This piece forms the two sides and the top of an excavator's fuel tank, at least 350 litres. People walk on it.

Datum: x back and y right from the swing axis, z up from the ground. The tank's bottom plate has its top at z 1,211 and covers x 60 to 790, y 590 to 1,355. Its inner hold-down bolts are at y 612 and need a spanner. The tool box ends at x 55 and the oil tank starts at x 800, with its walkway at z 2,020; ours should be level. The house's side is at y 1,355. Flat end plates will be welded in.

The filler neck, 80 mm bore, stands on top at x 450, y 1,070. Five M14 ports go in the inner side, at (x, z): 260, 1,240; 560, 1,280; 560, 1,360; 170, 1,930; 540, 1,870. Load: 1.2 kN underfoot. 100 a year.

One sheet bent into an upside-down U gives both sides and the top without a seam along the corners, where a tank that flexes tends to leak. Mild steel S235 bends and welds easily.

The inner side stands at y 640, 28 mm from the bolts' centres, and the outer at y 1,350. The top is at 2,020, level with its neighbour. Over the 730 mm length, with the ends set in, it holds about 390 litres.

I choose 6 mm. If a 300 mm wide strip of the top carries a person alone over 700 mm, the stress is 1,200 × 700 / 4 / 1,800 = 117 MPa. It is also thick enough to weld fittings to.

The upper corners are rounded, 56 mm inside the machine and 124 mm on its outer side. The filler's 80 mm hole and five 16 mm port holes are cut in the flat blank before bending.

The model, in CadQuery:

```python
"""Fuel tank shell."""

import cadquery as cq

HALF_WIDTH = 1355
BASE_Z, BASE_PLATE, RAIL_DEPTH, FLOOR_PLATE = 1030, 25, 140, 10
BASE_TOP = BASE_Z + BASE_PLATE
FLOOR = BASE_TOP + RAIL_DEPTH + FLOOR_PLATE
TANK_IN = 640
TANK_TOP = 2020
TANK_WALL = 6
FUEL_TANK = (60, 790)
FILLER = (450, 1070)
FUEL_PORTS = [(260, 1240), (560, 1280), (560, 1360)]
FUEL_PLUGS = [(170, 1930), (540, 1870)]


def tank_section(inset):
    near, far = TANK_IN + inset, HALF_WIDTH - 5 - inset
    bottom, top = FLOOR + 6, TANK_TOP - inset
    near_radius, far_radius = 56 - inset, 124 - inset
    return (
        cq.Workplane("YZ", origin=(FUEL_TANK[0], 0, 0))
        .moveTo(near, bottom)
        .lineTo(near, top - near_radius)
        .tangentArcPoint((near + near_radius, top), relative=False)
        .lineTo(far - far_radius, top)
        .tangentArcPoint((far, top - far_radius), relative=False)
        .lineTo(far, bottom)
        .close()
    )


diameter = 80
couplings = FUEL_PORTS + FUEL_PLUGS
length = FUEL_TANK[1] - FUEL_TANK[0]

tank = tank_section(0).extrude(length).cut(tank_section(TANK_WALL).extrude(length))

opening = (
    cq.Workplane("XY", origin=(0, 0, TANK_TOP - TANK_WALL))
    .center(*FILLER)
    .circle(diameter / 2)
    .extrude(TANK_WALL)
)

holes = (
    cq.Workplane("XZ", origin=(0, TANK_IN, 0))
    .pushPoints(couplings)
    .circle(16 / 2)
    .extrude(-TANK_WALL)
)

result = tank.cut(opening).cut(holes)
```
